Toothed belts carry the drive to a robot's wrist, and the same small pulley serves at six places.

- Belt: 8M profile to ISO 13050, 12 mm wide, carbon cord. The drive ratios need 22 teeth.
- Shaft: Ø20 mm, with a key 6 mm wide standing 2.5 mm proud. The shortest key is 16 mm long with round ends.
- Each pulley works with a partner that guides the belt's other edge. The belt's centre runs 10 mm from the pulley's end.
- Torque up to 36 Nm, reversing; speed up to 3,700 rpm.
- Room: 22 mm along the shaft. It must pass a slot 64 mm wide.
- It must not creep along the shaft, and has to come off with hand tools.
- Dry, in belt dust, up to warm-gearbox temperature.
- 1,200 a year.

The key decides the alloy. At 36 Nm it pushes with 36 / 0.010 m = 3,600 N on 10 × 2.5 mm of flat side, or 144 MPa, and the torque reverses. 7075-T6 bears that with room to spare and keeps the rotating mass low.

The blank is turned, then 22 grooves are milled and the keyway broached. The groove cutter's form also rounds the tips of the teeth.

The flange stands 3 mm above the teeth, and in one piece with them it would leave the cutter no way out. So it is a separate ring, 60.7 mm outside, 46 mm inside and 2 mm thick. Its seat on the blank, Ø46 mm and 2 mm long, lies below the groove floors at Ø48 mm, so the cutter runs out over it; the ring is then pressed on and staked. Its bore is chamfered 0.5 mm at both ends: one end leads it on, the other takes the staked metal. The model shows the ring in place, as one solid with the blank, and leaves off the inner chamfer, which the blank's shoulder covers. It is of the same alloy, so its grip stays the same when warm.

The toothed face is 18 mm wide for a 12 mm belt, so the belt can find its own line. A flange 2 mm thick stands at one end only. The partner guards the other edge, and the open end lets the belt slip on. Across the flange it measures 60.7 mm, which passes the slot.

An M5 set screw opposite the key stops creep. Its hole starts in the floor of a groove, so no hub is needed and the whole pulley is 20 mm long.

The part in CadQuery (millimetres):

```python
"""Pulley."""

from math import cos, pi, radians, sin, sqrt
import cadquery as cq


def polar(radius, angle):
    return radius * cos(radians(angle)), radius * sin(radians(angle))


KEY_WIDTH = 6
SHAFT_D = 20
BELT_PITCH = 8
BELT_CORDS = 0.686
FLANGE_SEAT_D = 46  # below the groove floors, so that the cutter runs out over it
SMALL_TEETH, PULLEY_FACE = 22, 18
depth, root, flank, tip = 3.3, 2.675, 11.3, 0.87  # ISO 13050 H8M: radius at the root, angle of the flanks, radius at the tips

rim = BELT_PITCH * SMALL_TEETH / (2 * pi) - BELT_CORDS
bore_r, seat_r, top = SHAFT_D / 2, FLANGE_SEAT_D / 2, PULLEY_FACE + 2
PULLEY_PROFILE = [
    (bore_r, 0.5),
    (bore_r + 0.5, 0),
    (rim - 1, 0),
    (rim, 1),
    (rim, PULLEY_FACE),
    (seat_r, PULLEY_FACE),
    (seat_r, top),
    (bore_r + 0.5, top),
    (bore_r, top - 0.5),
]
FLANGE_R = rim + 3
# The ring's inner chamfer, 0.5 like the outer one, is left off: the blank's shoulder covers it
FLANGE_PROFILE = [
    (seat_r, PULLEY_FACE),
    (FLANGE_R, PULLEY_FACE),
    (FLANGE_R, top),
    (seat_r + 0.5, top),
    (seat_r, top - 0.5),
]
KEY_ROOM = 2.8


def turned(profile):
    return cq.Workplane("XZ").polyline(profile).close().revolve(360, (0, 0), (0, 1))


def groove_side():
    """One side of the groove on +x: both ends of the flank, the middle of the tip's arc, and where the tip runs into the rim."""
    centre = cq.Vector(rim - depth + root, 0)
    along, across = cq.Vector(*polar(1, flank)), cq.Vector(*polar(1, flank + 90))
    start = centre + across * root
    length = sqrt((rim - tip) ** 2 - (start.dot(across) + tip) ** 2) - start.dot(along)
    end = start + along * length
    corner = end + across * tip
    crest = corner.normalized() * rim
    middle = corner + ((end + crest) * 0.5 - corner).normalized() * tip
    return [(spot.x, spot.y) for spot in (start, end, middle, crest)]


def pulley_groove():
    start, end, middle, crest = groove_side()
    return (
        cq.Workplane("XY")
        .moveTo(*start)
        .lineTo(*end)
        .threePointArc(middle, crest)
        .lineTo(rim + 1, crest[1])
        .lineTo(rim + 1, -crest[1])
        .lineTo(crest[0], -crest[1])
        .threePointArc((middle[0], -middle[1]), (end[0], -end[1]))
        .lineTo(start[0], -start[1])
        .threePointArc((rim - depth, 0), start)
        .close()
        .extrude(PULLEY_FACE + 2)
    )


groove = pulley_groove().val()
grooves = (
    cq.Workplane("XY")
    .polarArray(0, 0, 360, SMALL_TEETH)
    .eachpoint(lambda place: groove.moved(place))
)
keyway = cq.Workplane("XY").box(bore_r + KEY_ROOM, KEY_WIDTH, top, centered=(False, True, False))
# The tapped hole of the hub's set screw, from the bore out through a groove's floor
set_screw = cq.Workplane("YZ", origin=(0, 0, 10)).circle(5 / 2).extrude(-(rim - depth + 2))

result = (
    turned(PULLEY_PROFILE)
    .cut(grooves)
    .union(turned(FLANGE_PROFILE))  # a ring of its own, pressed on and staked after the grooves are milled; drawn as one with the blank
    .cut(keyway)
    .cut(set_screw)
)
```
